In a small robot arm, the upper arm and the forearm are each a pair of bars. In each pair one bar is driven, and the other is only pinned at both ends to steady the joint sideways. This is that second bar, for both places.

Requirements:
- M3 screws at both ends, 80 mm apart; the bar turns on them with little play, except at the forearm's wrist end, where the screw is clamped to it.
- Washers and spacers of 7 mm diameter bear on its faces.
- The stack along the screws leaves 3 mm for it.
- Force along the bar: up to 15 N, pull or push, when a servo stalls.
- It should be light, since the servos lift it.
- Two per arm, 4,000 a year, without tooling.

A bar pinned at both ends carries no bending in its own plane, only pull and push, so it can be slim. I make it 8 mm wide from 3 mm acrylic, cut by laser; 4,000 a year need no tool.

Push is the case to check. For an 80 mm bar of 8 × 3 mm, with acrylic's modulus of about 3,000 MPa, the buckling load is π² × 3,000 × 18 / 80² = 83 N, against 15 N.

The ends are round eyes of 4.75 mm radius. They give the 7 mm washers a full seat and leave 3.15 mm of material round the hole. At the eye 15 N makes 0.8 MPa. Radii of 14 mm blend the eyes into the shank, so there is no sharp corner.

The holes are 3.2 mm, a close clearance fit on an M3 screw. The bar is the same from either end and either face, so the buyer can't fit it the wrong way round.

The part in build123d (millimetres):

```python
"""Idle arm."""

from build123d import *

SHEET = 3
M3_HOLE = 3.2
HUB_HOLE = 7.1
HORN_SCREW = 14.5
HORN_SLOT_FROM, HORN_SLOT_W = 10, 2.2  # the narrowest slot that the laser cuts
ARM = 80
EYE_R = 4.75
BLEND_R = 14
FOREARM_W = 8
SCALLOP_AT, SCALLOP_R = (ARM - 7, -7.5), 5


def bar(width, eyes):
    """A bar along x with round eyes (x, radius), blended into its shank."""
    first, last = eyes[0][0], eyes[-1][0]
    with BuildSketch(mode=Mode.PRIVATE) as shape:
        with Locations(((first + last) / 2, 0)):
            Rectangle(last - first, width)
        for x, radius in eyes:
            with Locations((x, 0)):
                Circle(radius)
        necks = [v for v in shape.vertices() if abs(abs(v.Y) - width / 2) < 1e-4 and all(abs(v.X - x) > 1e-4 for x, _ in eyes)]
        fillet(necks, BLEND_R)
    return shape.sketch


def horn_seat():
    """The hole for a horn's hub, and the slot for the screw into its arm."""
    with BuildSketch(mode=Mode.PRIVATE) as shape:
        Circle(HUB_HOLE / 2)
        with Locations(((HORN_SLOT_FROM + HORN_SCREW) / 2, 0)):
            SlotCenterToCenter(HORN_SCREW - HORN_SLOT_FROM, HORN_SLOT_W)
    return shape.sketch


width = FOREARM_W
eyes = [(0, EYE_R), (ARM, EYE_R)]
driven = False
scallop = False

outline, seat = bar(width, eyes), horn_seat()
with BuildPart() as part:
    with BuildSketch():
        add(outline)
        with Locations(*[(x, 0) for x, _ in eyes]):
            Circle(M3_HOLE / 2, mode=Mode.SUBTRACT)
        if driven:
            add(seat, mode=Mode.SUBTRACT)
        if scallop:  # clears the wrist plate when the forearm points down to the table
            with Locations(SCALLOP_AT):
                Circle(SCALLOP_R, mode=Mode.SUBTRACT)
    extrude(amount=SHEET)

result = part.part
```
